This cover closes the lower end of a gripper's air cylinder and carries the piston's soft stop. Datum: its outer face, which rests on a circlip; z into the cylinder.
- Housing: a 21.025 mm seat up to a shoulder at z = 1.0, then a lead-in, and from z = 2.0 a 20 mm bore.
- Air enters at the bore's wall from z = 3.75 up, so sealing must happen below that. The O-ring is 18 x 1.2 mm.
- Soft stop: a polyurethane ring 1.5 mm thick that must sit at z = 4.0 and snap on by hand. Its lip is 0.7 mm high with a 7.7 mm hole; above the lip the hole is 9 mm.
- The piston presses flat on the ring and must touch nothing hard.
- Proof pressure 1.05 MPa, 330 N outward.
- It must come out for service. 20,000 a year.

I turn the cover from 6061-T6 bar, face it behind and anodise it. The air always presses it onto the circlip, so it needs no screws. For service the air is shut off and the cylinder vented before pliers take the circlip out. Then a little air, regulated to 0.1 MPa at most, pushes the cover out. That is still 31 N on a cover of about 3 g, enough to shoot it into someone's face, so the gripper is held with this end down on a padded bench, which catches it.

The flange is 0.9 mm thick and 20.95 across, which leaves 0.1 mm under the housing's shoulder for the circlip to seat. Above it the 19.9 mm spigot carries the O-ring groove from z = 1.8 to 3.3, below the air inlet. Its 18 mm root leaves 1 mm for a 1.2 mm cord.

For the soft stop a peg stands in the middle: a neck 7.7 mm across and 0.7 high, and over it a head of 8.6 mm with a chamfered rim. The ring's lip stretches over the head and snaps under it. The peg ends 1.2 mm above the seat, 0.3 mm below the ring's face, so the piston lands on polyurethane only.

The model, in CadQuery:

```python
"""Rear cover."""

from math import copysign, radians, tan
import cadquery as cq

EDGE = 0.3  # broken edges, countersinks and lead-ins
FINE_EDGE = 0.2
HARD_COAT = 0.025
PIVOT_X = 15
PIVOT_Z = 50
BORE_D, LOCATING_D = 20, 21  # each cover seals in the bore, its flange in a seat; the lower seat is also the locating recess
SEAT_D = LOCATING_D + 2 * HARD_COAT  # in the middle of H9 after anodising
CLIP_T = 1
LOCATING_DEPTH = 1.5
COVER_FLANGE_T = 0.9
RELIEF_D = 20.6
SHOULDER = (SEAT_D - RELIEF_D) / 2  # at 45 degrees; it stops a cover's flange
COVER_Z = LOCATING_DEPTH + CLIP_T
OPEN_ANGLE = 16
STROKE = 5.8  # takes each jaw from 16 degrees out to 5.7 in
ROD_PIN_Z = 29.8
PISTON_H = 9.5
PLATE_T = 1.2
BUMPER_BORE = 7.7
BUMPER_T = 1.5
BUMPER_SINK_D = 9
BUMPER_LIP = 0.7
COVER_PLAY = 0.1  # on flange and spigot, before anodising
COVER_SEAL = (18, 1.2)
COVER_SEAL_W = 1.5
COVER_SEAL_Z = 1.8
COVER_PEG_D, COVER_PEG_H = 8.6, 1.2  # the bumper's lip snaps under the peg's head
CROSS_PIN_Z = PIVOT_Z + round(PIVOT_X * tan(radians(OPEN_ANGLE)), 2)
ROD_Z = CROSS_PIN_Z - ROD_PIN_Z
PISTON_Z = ROD_Z - PLATE_T - PISTON_H
COVER_T = PISTON_Z - STROKE - BUMPER_T - COVER_Z


def half_section(points):
    """The half section of a round piece, from (radius, z) corners."""
    return cq.Workplane("XZ").polyline(points).close()


def groove(root_d, mouth_d, z, width):
    """A ring groove that starts at z."""
    return (
        cq.Workplane("XZ")
        .moveTo((root_d + mouth_d) / 4, z + width / 2)
        .rect(abs(mouth_d - root_d) / 2, width)
        .revolve(360, (0, 0, 0), (0, 1, 0))
    )


def cover_outline(inner, step, outer):
    """Spigot and flange of a cover, from the face in the cylinder to the face on the circlip."""
    spigot, flange, way = (BORE_D - COVER_PLAY) / 2, (SEAT_D - COVER_PLAY) / 2, copysign(1, outer - inner)
    return [(spigot - EDGE, inner), (spigot, inner + way * EDGE), (spigot, step), (flange - SHOULDER, step),
            (flange, step + way * SHOULDER), (flange, outer - way * FINE_EDGE), (flange - FINE_EDGE, outer)]


def rear_cover_outline():
    return cover_outline(COVER_T, COVER_FLANGE_T, 0)


cover = half_section([(0, 0), *rear_cover_outline()[::-1], (0, COVER_T)]).revolve(360, (0, 0, 0), (0, 1, 0))

# peg for the bumper
peg = (
    cq.Workplane("XY")
    .circle(COVER_PEG_D / 2)
    .extrude(COVER_T + COVER_PEG_H)
    .faces(">Z")
    .edges()
    .chamfer(EDGE)
)
cover = cover.union(peg).cut(groove(BUMPER_BORE, BUMPER_SINK_D, COVER_T, BUMPER_LIP))

# O-ring groove
cover = cover.cut(groove(COVER_SEAL[0], BORE_D, COVER_SEAL_Z, COVER_SEAL_W))

result = cover
```
